- Top of an outrunner motor's spinning bell. It joins the magnet ring to the shaft and carries the propeller.
- Heights are from the upper edge of the steel ring, on the axis.
- Steel ring: bore 25.4, outside 28 mm, below 0. It must run true with the shaft.
- 14 magnets inside the ring, each 21° wide and 1 mm thick, end at -1 mm and need even spacing.
- Still parts below: stator, 23 mm across, up to -1 mm; coil ends up to +0.5 mm within radius 10.5 mm.
- Shaft: 5.04 mm, with a 6 mm collar whose top is at +0.9 mm.
- Propeller: flat plastic hub, 5 mm bore, underside at +5 mm, clamped by a nut. It must not slip at 0.25 N m.
- A thin lid, 22.6 mm across with a 12.3 mm hole, covers the top.
- The motor's cooling air must leave here. Up to 20,000 rpm.
- 1,200 a year.

Everything that spins is centred by this piece, so crown, spigot and bore are turned from 6061 in one chucking. The bore is 5.00 mm for a press on the shaft and 4.1 mm long.

The spigot, 25.36 mm across, enters the ring by 2.5 mm with room for glue. Its lower 1.5 mm is milled into 14 teeth with 21.5° gaps. The magnets drop between them and space themselves, and the teeth lengthen the ring's seat at the same time.

The propeller sits on a 12 mm face. At its mean radius of 4.5 mm, 0.25 N m is 56 N of sideways force, so I don't trust friction on plastic alone: 24 V-grooves, deepening outward from radius 3 mm, bite into the hub.

For cooling, the top is hollowed to leave 2.5 mm over the coils and cut into six spokes 2.8 mm wide. With the lid on, they work as a fan and throw air out of six side vents, 8.6 x 2 mm. The milling takes many set-ups, which is this shape's price.

The part in CadQuery (millimetres):

```python
"""Bell cap. The steel ring's upper edge is at z = 12.2 here. With ring, magnets and shaft it is balanced to G2.5, by dabs of epoxy between the magnets."""

import math

import cadquery as cq

BELL_D = 28
STATOR_D = 23
STATOR_H = 6
STATOR_Z = 5.2
POLES, AIR_GAP, MAGNET_T, MAGNET_ARC = 14, 0.2, 1, 21  # the ring behind the magnets is 1.3 thick, and carries their flux under 1.7 T
RING_BORE, RING_H = STATOR_D + 2 * (AIR_GAP + MAGNET_T), 7
CAP_Z, CAP_LAND, CAP_TOP, CAP_TOP_D, CAP_CROWN_R = STATOR_Z + RING_H, 0.4, 16.4, 22.8, 12
SPIGOT_Z, SPIGOT_BORE = STATOR_Z + STATOR_H, 23.6
COMB_Z, POCKET_ARC = SPIGOT_Z - 1.5, MAGNET_ARC + 0.5  # teeth on the spigot space the magnets
CAP_ROOM_D, CAP_CEILING, CAP_HUB_D, CAP_HUB_Z = 22, 15.2, 8, 13.1
VENTS, VENT_L, VENT_W, VENT_Z = 6, 8.6, 2, 14
SPOKE_W, WINDOW_FROM, WINDOW_TO = 2.8, 6.6, 10.4
SEAT_D, SEAT_Z = 12, 17.2
SERRATIONS, SERRATION_FROM, SERRATION_RAMP = 24, 3, 9  # V-grooves in the seat, which bite the propeller's hub
SHAFT_D = 5
EDGE = 0.3  # lead-in chamfers
GLUE_GAP = 0.04


def polar(radius, angle):
    return radius * math.cos(math.radians(angle)), radius * math.sin(math.radians(angle))


def ring_of(count, tool):
    """Copies of a tool, evenly turned about the Z axis."""
    shape = tool.val()
    return cq.Workplane("XY").polarArray(0, 0, 360, count).eachpoint(lambda loc: shape.moved(loc))


def spoke_window():
    half = math.radians(180 / VENTS)
    x, y = WINDOW_FROM, WINDOW_FROM * math.tan(half) - SPOKE_W / 2 / math.cos(half)
    outer = polar(WINDOW_TO, 180 / VENTS - math.degrees(math.asin(SPOKE_W / 2 / WINDOW_TO)))
    return (
        cq.Workplane("XY", origin=(0, 0, CAP_CEILING))
        .moveTo(x, -y)
        .lineTo(outer[0], -outer[1])
        .threePointArc((WINDOW_TO, 0), outer)
        .lineTo(x, y)
        .close()
        .extrude(SEAT_Z - CAP_CEILING)
        .edges("|Z")
        .fillet(1.3)
    )


def magnet_pocket():
    """The gap between two teeth of the spigot, for the magnet that starts on the X axis."""
    first, last = (MAGNET_ARC - POCKET_ARC) / 2, (MAGNET_ARC + POCKET_ARC) / 2
    inner, outer = SPIGOT_BORE / 2 - 2.5, RING_BORE / 2 + 3
    return (
        cq.Workplane("XY", origin=(0, 0, COMB_Z))
        .polyline([polar(inner, first), polar(outer, first), polar(outer, last), polar(inner, last)])
        .close()
        .extrude(SPIGOT_Z - COMB_Z)
    )


bore, spigot = SHAFT_D / 2, (RING_BORE - GLUE_GAP) / 2
ramp = math.radians(SERRATION_RAMP)
serration = (
    cq.Workplane(cq.Plane(origin=(SERRATION_FROM, 0, SEAT_Z), xDir=(0, 1, 0), normal=(math.cos(ramp), 0, -math.sin(ramp))))
    .polyline([(0, 0), (0.6, 0.6), (-0.6, 0.6)])
    .close()
    .extrude(SEAT_D / 2 - SERRATION_FROM + EDGE)
)
vent = (
    cq.Workplane("YZ", origin=(CAP_ROOM_D / 2 - 1.5, 0, VENT_Z))
    .slot2D(VENT_L, VENT_W)
    .extrude(BELL_D / 4)
)
cap = (
    cq.Workplane("XZ")
    .moveTo(BELL_D / 2, CAP_Z + CAP_LAND)
    .radiusArc((CAP_TOP_D / 2, CAP_TOP), -CAP_CROWN_R)
    .lineTo(SEAT_D / 2, CAP_TOP)
    .lineTo(SEAT_D / 2, SEAT_Z)
    .lineTo(bore, SEAT_Z)
    .lineTo(bore, CAP_HUB_Z + EDGE)
    .lineTo(bore + EDGE, CAP_HUB_Z)
    .lineTo(CAP_HUB_D / 2, CAP_HUB_Z)
    .lineTo(CAP_HUB_D / 2, CAP_CEILING)
    .lineTo(CAP_ROOM_D / 2, CAP_CEILING)
    .lineTo(CAP_ROOM_D / 2, CAP_HUB_Z)
    .lineTo(SPIGOT_BORE / 2, CAP_HUB_Z)
    .lineTo(SPIGOT_BORE / 2, COMB_Z)
    .lineTo(spigot, COMB_Z)
    .lineTo(spigot, CAP_Z)
    .lineTo(BELL_D / 2, CAP_Z)
    .close()
    .revolve(360, (0, 0, 0), (0, 1, 0))
    .cut(ring_of(POLES, magnet_pocket()))
    .cut(ring_of(SERRATIONS, serration))
    .cut(ring_of(VENTS, spoke_window()))
    .cut(ring_of(VENTS, vent))
)

result = cap
```
